A vertical-axis wind turbine holds each of its three blades on two arms. This upper arm joins the blade to a plate on top of the rotor's column.

Sizes in mm, x outward from the rotor's axis, z up from the plate's face:
- Plate: two M6 threads at x 36.4, y ±21; two 8 mm dowels, 3 proud, at x 24.5, y ±22.1. Three arms share it, 120° apart.
- Blade: flat pad at x 245, 54 wide; two M6 bolts at y ±14.5, z 19.9, with 12 mm washers.
- Screws are tightened to 8 kN; friction 0.15.
- At 900 rpm the blade pulls outward with 3.6 / 2 = 1.8 kN and sideways with 360 N m / 3 / 0.245 m = 490 N. It also twists the joint.
- Driving rain, -40 to 80 °C.
- 9,000 a year.

The sideways load sets the root: 490 N × 209 mm is 102 N m, or 2.4 kN at each screw across their 42 mm. Friction holds only 8 × 0.15 = 1.2 kN, so two 8.2 mm eyes fit over the dowels, with play for the quench and the coating.

The arm is blanked from 4.76 mm C45, bent, then hardened to 30 HRC. The tab's two holes are drilled between bending and hardening: their edges lie only 2.8 mm from the bend, which would pull them oval. The outward pull acts 17.5 mm above the strip's middle: 31.5 N m on 50 × 4.76² / 6 = 189 mm³ is 167 MPa at the bend. I estimate that the blade's twist doubles this, still to be tested, against a yield of 675 MPa.

The 9 mm inner bend radius ends just below the washers; a larger one would run under them. The 62 mm root ends in two flanks 120° apart, cut off by a 36 mm bore, so three arms close to a ring with 1.7 mm between them. The strip tapers to 50 mm at the tab.

CAD program (build123d, mm):

```python
"""Upper arm. Origin on the rotor's axis in the middle of the strip, 2.38 mm above the plate's face."""

import math
from collections import namedtuple
from build123d import *

M4, M6, M8, M16 = 4, 6, 8, 16
THREADS = {M4: (0.7, 3.3, 4.5), M6: (1, 5, 6.6), M8: (1.25, 6.8, 9), M16: (1.5, 14.5, 16.5)}
POLE_H = 500  # height of the pole that carries the rotor
GENERATOR_Z = POLE_H + 99
BOSS_H = 37.5
HUB_CIRCLE = 84
HUB_SCREWS = 6
ARM_START = 180 / HUB_SCREWS  # each arm lies between two screws
DOWEL_D = 8
ARM_EYE_D = DOWEL_D + 0.2  # with room for the quench and the zinc
COLUMN_Z = GENERATOR_Z + BOSS_H
COLUMN_H = 216.5
TOP_DOWEL_CIRCLE, TOP_DOWEL_SPREAD = 66, 42  # the top plate needs all its thickness for the threads, so two dowels stand beside each upper arm's screws
LOWER_ARM_T, UPPER_ARM_T = 3.42, 4.76
ARM_ROOT_W, ARM_TIP_W, ARM_GAP = 62, 50, 1
LOWER_ARM_BORE, UPPER_ARM_BORE = 50, 36
TAB_END, TAB_CORNER, BOLT_PITCH = 9, 4, 29  # the tab ends this far past its bolts
Arm = namedtuple("Arm", "z angle reach skew way t bend offset")
LOWER_ARM = Arm(GENERATOR_Z - BOSS_H - LOWER_ARM_T / 2, 12, 255, 6, -1, LOWER_ARM_T, 6.5, 14)
UPPER_ARM = Arm(COLUMN_Z + COLUMN_H + UPPER_ARM_T / 2, -18, 245, 0, 1, UPPER_ARM_T, 9, 17.5)
BLADES = 3


def polar(r, angle, z=0.0):
    return Vector(r * math.cos(math.radians(angle)), r * math.sin(math.radians(angle)), z)


def lean(height, angle):
    return height * math.tan(math.radians(angle))


def tab_plane(arm):
    """The outer face of an arm's tab, between its bolts, in the arm's coordinates: Z points into the blade, Y up."""
    return Plane((arm.reach, 0, arm.way * arm.offset), x_dir=polar(1, 90 + arm.skew), z_dir=polar(1, arm.skew))


def arm_tip(arm):
    """Level, with its origin in the tab's outer face and X square to it."""
    return Plane((arm.reach, 0, 0), x_dir=polar(1, arm.skew), z_dir=(0, 0, 1))


def dowel_eyes(arm):
    circle, spread = (HUB_CIRCLE, ARM_START) if arm == LOWER_ARM else (TOP_DOWEL_CIRCLE, TOP_DOWEL_SPREAD)
    return [polar(circle / 2, s * spread) for s in (-1, 1)]


def arm_outline(arm):
    """From the root to the start of the bend."""
    corner = ARM_GAP + lean(ARM_ROOT_W / 2, 90 - 180 / BLADES)
    end = [arm_tip(arm).from_local_coords((-arm.bend - arm.t, s * ARM_TIP_W / 2)) for s in (-1, 1)]
    with BuildSketch(mode=Mode.PRIVATE) as flat:
        with BuildLine():
            Polyline((ARM_GAP, 0), (corner, -ARM_ROOT_W / 2), *end, (corner, ARM_ROOT_W / 2), close=True)
        make_face()
        Circle((LOWER_ARM_BORE if arm == LOWER_ARM else UPPER_ARM_BORE) / 2, mode=Mode.SUBTRACT)
        fillet(flat.vertices().sort_by(Axis.X)[:4], 2)
        with PolarLocations(HUB_CIRCLE / 2, HUB_SCREWS, ARM_START):
            Circle(THREADS[M6][2] / 2, mode=Mode.SUBTRACT)
        with Locations(*dowel_eyes(arm)):
            Circle(ARM_EYE_D / 2, mode=Mode.SUBTRACT)
    return flat.sketch


arm = UPPER_ARM

tip, half, outside = arm_tip(arm), arm.t / 2, arm.bend + arm.t
knee, end = arm.bend + half, arm.offset + TAB_END
with BuildPart() as strip:
    extrude(arm_outline(arm), amount=half, both=True)
    with BuildSketch(Plane(tip.origin, x_dir=tip.x_dir, z_dir=tip.y_dir * -arm.way)):
        with BuildLine():
            RadiusArc((-outside, -half), (0, knee), -outside)
            Polyline((0, knee), (0, end), (-arm.t, end), (-arm.t, knee))
            RadiusArc((-arm.t, knee), (-outside, half), arm.bend)
            Line((-outside, half), (-outside, -half))
        make_face()
    extrude(amount=ARM_TIP_W / 2, both=True)
    fillet(strip.faces().sort_by(Axis.Z)[-1 if arm.way > 0 else 0].edges().sort_by(SortBy.LENGTH)[:2], TAB_CORNER)
    with Locations(tab_plane(arm)):
        with GridLocations(BOLT_PITCH, 0, 2, 1):
            Hole(THREADS[M6][2] / 2, 2 * arm.t)

result = strip.part
```
